- Hangs below a chain conveyor's rail and carries the drive shaft's bearing and two small guide sprockets.
- Datum: the drive shaft's axis. The rail's lower edge is 95 mm above it.
- The shaft is 30 mm thick and must go in from below with its gearmotor already on it.
- The flange bearing sits on the inner face, with two M14 bolts 117 mm apart, level with the axis.
- The guide sprockets turn on M10 bolts, 75 mm above the axis and 102 mm to each side. The right one must shift 20 mm either way to tension the chain.
- On the outer face the drive sprocket, 135 mm across, turns 12 mm away. Its chain is wider and passes 7 mm away.
- Load: each guide sprocket pulls with up to 2.2 kN, 25 mm outside the outer face.
- Dusty hall. 80 a year.

Everything here is holes in one plane, so a single plate does it: 290 x 125 mm, laser-cut from S235 and welded to the rail.

The thickness comes from the bearing's bolts. They sit behind the drive sprocket and its chain, where 7 mm is too little for an M14 nut, so the plate itself holds the thread. At 15 mm it gives about one diameter. That also suits the guide sprockets, whose overhang brings 2.2 kN x 25 mm = 55 N m into the plate.

A slot 36 mm wide, open at the bottom, lets the 30 mm shaft rise to its place with 3 mm to spare each side. The bearing's flange then bridges it. The left guide sprocket has a plain 10.5 mm hole. The right one has a slot 11 mm wide that gives 40 mm of travel. The lower corners carry nothing and are cut away at a slant. The M14 threads and the round hole are made in a jig after cutting.

The model, in FreeCAD:

```python
"""Apron."""

import FreeCAD as App
import Part
from FreeCAD import Vector

SIDES = (-1, 1)
CLEAR = {3: 3.4, 4: 4.5, 5: 5.5, 6: 6.6, 8: 9, 10: 11, 12: 13.5, 16: 17.5}
CHANNEL_H = 80
CHANNEL_TOP = 950
WHEEL_BOLT_HOLE = 10.5
DRIVE_Z = 775
SNUB_DX, SNUB_Z, SNUB_TRAVEL = 102, 850, 40
APRON_W, APRON_T, APRON_Z, APRON_SLOT, BEARING_BOLTS = 290, 15, 745, 36, 117  # UCFL 206
CHANNEL_UNDER = CHANNEL_TOP - CHANNEL_H


def slot(length, width):
    """A slot cutter along x, with length between the centres of its ends."""
    x, r = length / 2, width / 2
    a, b, c, d = Vector(-x, -r, 0), Vector(x, -r, 0), Vector(x, r, 0), Vector(-x, r, 0)
    wire = Part.Wire([
        Part.LineSegment(a, b).toShape(),
        Part.Arc(b, Vector(x + r, 0, 0), c).toShape(),
        Part.LineSegment(c, d).toShape(),
        Part.Arc(d, Vector(-x - r, 0, 0), a).toShape(),
    ])
    return Part.Face(wire).extrude(Vector(0, 0, APRON_T))


low, high = APRON_Z - DRIVE_Z, CHANNEL_UNDER - DRIVE_Z
half = [(APRON_W / 2 - 60, low), (APRON_W / 2, low + 70), (APRON_W / 2, high)]
points = [Vector(x, y, 0) for x, y in half + [(-x, y) for x, y in reversed(half)]]
outline = Part.makePolygon(points + points[:1])
apron = Part.Face(outline).extrude(Vector(0, 0, APRON_T))
apron = apron.makeFillet(8, [e for e in apron.Edges if e.BoundBox.ZLength > APRON_T / 2])

# the shaft comes in from below
shaft_slot = slot(-2 * low, APRON_SLOT).rotated(Vector(0, 0, 0), Vector(0, 0, 1), 90)
apron = apron.cut(shaft_slot.translated(Vector(0, low, 0)))
# this sprocket tensions the chain
apron = apron.cut(slot(SNUB_TRAVEL, CLEAR[10]).translated(Vector(SNUB_DX, SNUB_Z - DRIVE_Z, 0)))

bores = [(14, k * BEARING_BOLTS / 2, 0) for k in SIDES] + [(WHEEL_BOLT_HOLE, -SNUB_DX, SNUB_Z - DRIVE_Z)]
for d, x, y in bores:
    apron = apron.cut(Part.makeCylinder(d / 2, APRON_T, Vector(x, y, 0)))

result = apron
Part.show(result)
```
